A patrol robot's drive arm swings 11 degrees each way on a level 16 mm pin, and this bracket hangs that pin under a 30 × 30 mm steel frame tube that runs parallel to it, with its underside 40 mm above the pin's axis. The arm's hub with its bushes is 52 mm wide, a shim of 0.1 to 1 mm goes on each side, and the arm itself rises 29 mm above the axis. Bumps load the pin with 1,200 N upward, and a turning tyre pushes sideways with 280 N; the tyre's offset from the pin adds 115 N m of tilt toward the robot's side and 30 N m of twist about the vertical. The bracket lives outdoors, and 300 are needed a year.

The pin needs support on both sides of the arm, so I bend one U from 5 mm S235 and weld its web under the tube. The gap is 53.2 mm: 52 for the hub, two middling shims of 0.5 and 0.2 of play. The shims then take up the scatter of the bends.

The side push sets the thickness. One leg may take all 280 N, 35 mm below the web. That is 9.8 N m on a section of 40 × 5 mm, or 59 MPa; 3 mm sheet would see 163 MPa. The bump with the tilt, and the twist, each add about 13 MPa.

The legs are 40 mm wide and end in a 20 mm radius round the pin, which leaves 12 mm of steel beside the hole. The web overlaps the tube by 5 mm at each edge, where the weld can lie. Both holes are reamed after welding, since bending and heat would shift them.

The part in build123d (millimetres):

```python
"""Pivot clevis. About the pivot."""

import math
from build123d import *

X = Vector(1, 0, 0)
Z = Vector(0, 0, 1)
ADD, CUT, KEEP = Mode.ADD, Mode.SUBTRACT, Mode.INTERSECT
CROWN = None  # in place of a corner's radius: the point only pulls a smooth curve toward it
TUBE = 30
CASTOR_H = 195
PAD_T = 10
LOW_BEAM_Z = CASTOR_H + PAD_T + TUBE / 2
PIVOT_Z = 165
PIVOT_D = 16
PIVOT_TUBE_L = 50
BUSH_FLANGE = 1
SHIM_T = 0.5
CLEVIS_T, CLEVIS_W = 5, 40
CLEVIS_GAP = PIVOT_TUBE_L + 2 * (BUSH_FLANGE + SHIM_T) + 0.2  # the shims are chosen from 0.1 to 1 to suit the gap as bent and coated


def at(origin, z=Z, x=None):
    """A place whose z axis points along z."""
    return Plane(origin, x_dir=x, z_dir=z).location


def rod(d, start, along, length, mode=ADD):
    with Locations(at(start, along)):
        Cylinder(d / 2, length, align=(Align.CENTER, Align.CENTER, Align.MIN), mode=mode)


def bore(d, start, along, depth):
    rod(d, start, along, depth, CUT)


def shifted(line, by):
    """An open line of (x, y, corner radius), moved to its right."""
    points, out = [Vector(x, y) for x, y, _ in line], []
    runs = [(b - a).normalized() for a, b in zip(points, points[1:])]
    for point, (*_, radius), a, b in zip(points, line, [runs[0], *runs], [*runs, runs[-1]]):
        moved = point + (a + b).cross(Z) * (by / (1 + a.dot(b)))
        out.append((moved.X, moved.Y, radius and radius + by * math.copysign(1, a.cross(b).Z)))
    return out


def figure(line):
    """The closed figure through (x, y, corner radius)."""
    with BuildSketch() as sketch:
        with BuildLine():
            for a, b, c in zip(line, line[1:] + line[:1], line[2:] + line[:2]):
                if b[2] is CROWN:
                    Bezier(a[:2], b[:2], c[:2])
                elif a[2] is not CROWN:
                    Line(a[:2], b[:2])
        make_face()
        for x, y, radius in line:
            if radius:
                fillet(sketch.vertices().sort_by_distance((x, y))[0], radius)
    return sketch.sketch


def folded(middle, t, radius):
    """The section of a sheet that is bent along its middle line."""
    line = [(x, y, radius + t / 2 if 0 < k < len(middle) - 1 else 0) for k, (x, y) in enumerate(middle)]
    return figure(shifted(line, t / 2) + shifted(line, -t / 2)[::-1])


def prism(sketch, plane, start, end, mode=ADD):
    extrude(plane.offset(start) * sketch, end - start, dir=plane.z_dir, mode=mode)


top, leg = LOW_BEAM_Z - TUBE / 2 - PIVOT_Z - CLEVIS_T / 2, (CLEVIS_GAP + CLEVIS_T) / 2
with BuildPart() as clevis:
    prism(folded([(-leg, -CLEVIS_W), (-leg, top), (leg, top), (leg, -CLEVIS_W)], CLEVIS_T, 5), Plane.XZ, -CLEVIS_W, CLEVIS_W)
    with BuildSketch(Plane.YZ):
        with Locations((0, CLEVIS_W)):
            SlotCenterToCenter(2 * CLEVIS_W, CLEVIS_W, rotation=90)
    extrude(amount=CLEVIS_GAP, both=True, mode=KEEP)
    bore(PIVOT_D, (-CLEVIS_GAP, 0, 0), X, 2 * CLEVIS_GAP)

result = clevis.part
```
